Please design the seal between a sheet metal cover and the upright plate that it slides up to, on a robot's elbow.

Measure from the plate's centre line and from the underside of the tray at the bottom. The plate's side edges are at ±78.5 mm, and it rises to 117 mm or more. The cover has two sides and a roof. Their inner faces lie at ±78.5 mm and at 115.5 mm. The sides slide on over the plate's edges, while the roof stops 0.5 mm short of the plate. The tray's upturned edge, 149 mm wide and 19 high, stands against the plate in the middle at the bottom.

The cover comes off for service, perhaps twice a year, and must slide on by hand without tearing the seal. Dust and splashes are to be kept out to IP54. Yearly need: 400.

The cover moves along the plate's normal, so the seal has to press outwards on the cover's inner faces and not on an edge. A U-shaped strip of self-adhesive closed-cell foam on the plate does this.

The strip is 5 mm wide and 159.8 × 116.9 mm over all. That makes it 1.4 mm too large for the cover on each of three sides, a squeeze of 28%, which a hand can push over. On the sides 3.6 mm of its width is stuck to the plate and the rest overhangs.

It is 5 mm thick, so the roof still covers 4.5 mm of it although it stops short of the plate. The legs are 149.8 mm apart and pass the tray's edge with 0.4 mm a side. The inner corners have a 4 mm radius, which keeps the foam from tearing there. A steel-rule die cuts the U in one piece, without joints at the corners.

CAD program (CadQuery, mm):

```python
"""Box gasket."""

import cadquery as cq

FOAM = 5
BOX_SIDE = 80
BOX_ZS = (141, 258)
SHEET = 1.5
BOX_SEAL = 5
BOX_SEAL_GRIP = 1.4


def seal_strip(start, end):
    """Along three walls of the box, which slides over its edge: open at start, closed at end."""
    half, end = BOX_SIDE - SHEET + BOX_SEAL_GRIP, end + BOX_SEAL_GRIP
    opening = (
        cq.Workplane("XY", origin=(0, start, 0))
        .box(2 * (half - BOX_SEAL), end - BOX_SEAL - start, FOAM, centered=(True, False, False))
        .edges("|Z and >Y")
        .fillet(4)
    )
    return (
        cq.Workplane("XY", origin=(0, start, 0))
        .box(2 * half, end - start, FOAM, centered=(True, False, False))
        .edges("|Z and >Y")
        .fillet(1)
        .cut(opening)
    )


def box_gasket():
    """Stuck on the upright plate. Here y runs upwards, and the tray's underside lies at y = 141."""
    return seal_strip(BOX_ZS[0], BOX_ZS[1] - SHEET)


result = box_gasket()
```
